- Lets a finger reset a temperature limiter, and shields its setting dial so that only a screwdriver turns it.
- Datum: back of the front panel on the dial's axis, z toward the user.
- Panel: 3 mm thick with its overlay, opening 15.8 mm.
- Dial: 10.6 mm across, front face at z 19. Its collar, 12 mm across, lies from z 9 to 10.2. The part must keep the dial from being pulled off.
- Reset button: 3 mm pin, 10.5 mm left of the axis, tip at z −1. It moves in by 1.5 mm and springs back.
- A circuit board begins 11 mm right of the axis; a steel wall stands at z −12.
- Indoor use; 2,000 a year.

The ring surrounds the dial and ends at z 21, 2 mm beyond its face, so at rest fingers find nothing to turn. Pressed in by its full travel, it ends at z 19.5, still 0.5 mm beyond the dial. A ring that ended at z 19.5 at rest would go in to z 18 and leave 1 mm of the dial standing out, so the finger that resets the limiter could also turn its setting. The ring is 15 mm across at the panel and has 0.4 mm of play all round.

A 19 mm flange behind the panel stops it on the way out. A lug on the flange reaches left to the button, with a 2.9 mm hole that presses onto the 3 mm pin. The button's spring thus returns the ring.

Inside, a recess of at least 12.4 mm clears the dial's collar up to z 12.5. Beyond it the bore narrows to 11.2 mm, which holds the 12 mm collar captive. Pressed in by 1.5 mm, the step still clears the collar by 0.8 mm.

PA6 is tough enough for the 1.1 mm wall round the recess. It is moulded, with draft inside and out.

The model, in CadQuery:

```python
"""Reset ring. Pressing it resets the limiter, whose button springs it back. z = 0 is where its flange stops on the back of the bezel."""

import math
import cadquery as cq

WALL = 2.5
PLAY = 0.2
DRAFT = 1
SLOPE = math.tan(math.radians(DRAFT))
FACE_Y = -86.5
FILM = 0.5
DIAL_L = 10
RESET_D, RESET_BORE, RESET_PROUD = 15, 11.2, 16.5
RESET_FLANGE, RESET_BOSS, RESET_PIN_X, RESET_PIN_D, RESET_TRAVEL = (19, 2.2), (6.4, 4), -10.5, 3, 1.5
DIAL_COLLAR = (12, 1.2)
# RESET_PROUD is how far the ring stands out of the panel when pressed, 0.5 beyond the dial
RESET_L, DIAL_Y = WALL + FILM + RESET_PROUD + RESET_TRAVEL, FACE_Y - FILM - RESET_PROUD + 0.5 + DIAL_L


def taper(x, d0, d1, z0, z1):
    """Drafted pin or core, d0 across at z0 and d1 at z1."""
    way = cq.Vector(0, 0, 1 if z1 > z0 else -1)
    return cq.Workplane(obj=cq.Solid.makeCone(d0 / 2, d1 / 2, abs(z1 - z0), cq.Vector(x, 0, z0), way))


lean = RESET_L * SLOPE

# with a lug for the button
lug = (
    cq.Workplane("XY")
    .center(RESET_PIN_X / 2, 0)
    .slot2D(-RESET_PIN_X + RESET_BOSS[0] + 2, RESET_BOSS[0] + 2)
    .extrude(-RESET_FLANGE[1])
)
ring = (
    cq.Workplane("XY")
    .circle(RESET_FLANGE[0] / 2)
    .extrude(-RESET_FLANGE[1])
    .union(lug)
    .edges("|Z")
    .edges(cq.selectors.BoxSelector((RESET_PIN_X + 1, -10, -3), (-1, 10, 1)))
    .fillet(1.5)
)

ring = (
    ring.union(taper(RESET_PIN_X, RESET_BOSS[0], RESET_BOSS[0] - 0.2, 0, -RESET_BOSS[1]))
    .edges(
        cq.selectors.BoxSelector(
            (RESET_PIN_X - 0.5, -0.5, -RESET_FLANGE[1] - 0.1),
            (RESET_PIN_X + 0.5, 0.5, -RESET_FLANGE[1] + 0.1),
        )
    )
    .fillet(0.5)
)

# the root and the rim of the ring are the circles centred on the axis
ring = (
    ring.union(taper(0, RESET_D, RESET_D - 2 * lean, 0, RESET_L))
    .edges(cq.selectors.BoxSelector((-0.5, -0.5, -0.1), (0.5, 0.5, RESET_L + 0.1)))
    .fillet(0.5)
)
ring = ring.cut(taper(0, RESET_BORE + lean + 0.1, RESET_BORE, -RESET_FLANGE[1], RESET_L))

# for the dial's collar
step = FACE_Y + WALL - DIAL_Y + DIAL_COLLAR[1] + RESET_TRAVEL + 0.8
recess = (
    taper(0, DIAL_COLLAR[0] + 0.7, DIAL_COLLAR[0] + 2 * PLAY, -RESET_BOSS[1], step)
    .edges(">Z")
    .fillet(0.4)
)
ring = ring.cut(recess)

pin_hole = (
    cq.Workplane("XY", origin=(RESET_PIN_X, 0, -RESET_BOSS[1]))
    .circle((RESET_PIN_D - 0.1) / 2)
    .extrude(RESET_BOSS[1] - 1)
)
result = ring.cut(pin_hole)
```
